Carries one motor of a drone out from its hinge. Datum: the tube's inner end.

- Held in an 18.05 mm socket over the first 28 mm, and in an 18.05 mm clamp over the last 12 mm. Overall length 202 mm.
- Angle is set by two 2 mm dowels on the same side. One lies parallel to the axis, 8 mm off it, and enters the inner end by 2 mm. The other is radial, at 196 mm.
- Load: 19.3 N across, at 235 mm.
- Three 3 mm motor wires run inside; a chafed wire must not short through the arm.
- The motor must stay steady, and mass should be low.
- Outdoors, with knocks; replaced by the renter without aligning.
- 1,800 a year, plus spares.

The wires call for an insulating tube, so it is phenolic laminate, sawn from stock tube. That is less stiff than carbon or aluminium, and the wall has to answer for it.

With a 1 mm wall, the stress at the socket's mouth is 19.3 × 207 / 215 = 19 MPa, and the tip moves about 3.7 mm at a modulus of 8 GPa. A 0.5 mm wall would nearly double that. The 16 mm bore is ample for the wires.

The inner end has a notch 2.05 mm wide and 3 mm deep, with a round bottom, so the tube reaches its socket's floor before the dowel touches. A 2.05 mm hole at 196 mm takes the other dowel. Both go through one wall only and are milled in one set-up, because any angle between them would tilt the motor.

The part in CadQuery (millimetres):

```python
"""Arm tube. A notch at the root and a hole at the tip, in line, take the two dowels."""

import cadquery as cq

DIAGONAL = 700
ARM_D = 18
ARM_WALL = 1
DOWEL_D = 2
DOWEL_L = 4
DOWEL_PLAY = 0.05
PIVOT_R = 116.5
KNUCKLE_R = 3.5
STOP_X = -KNUCKLE_R
SLEEVE_FLOOR = 2
COLLAR_X = -33
COLLAR_L = 12
ARM_ROOT_R = PIVOT_R + STOP_X + SLEEVE_FLOOR
ARM_L = DIAGONAL / 2 + COLLAR_X - ARM_ROOT_R
ARM_NOTCH_L, ARM_HOLE_AT = DOWEL_L - SLEEVE_FLOOR, ARM_L - COLLAR_L / 2


def tube(diameter, length, wall):
    return (
        cq.Workplane("XY")
        .circle(diameter / 2)
        .circle(diameter / 2 - wall)
        .extrude(length)
    )


width = DOWEL_D + DOWEL_PLAY
dowel_cuts = (
    cq.Workplane("YZ")
    .slot2D(2 * ARM_NOTCH_L + width, width, 90)
    .moveTo(0, ARM_HOLE_AT)
    .circle(width / 2)
    .extrude(-ARM_D)
)
arm = tube(ARM_D, ARM_L, ARM_WALL).cut(dowel_cuts)

result = arm
```
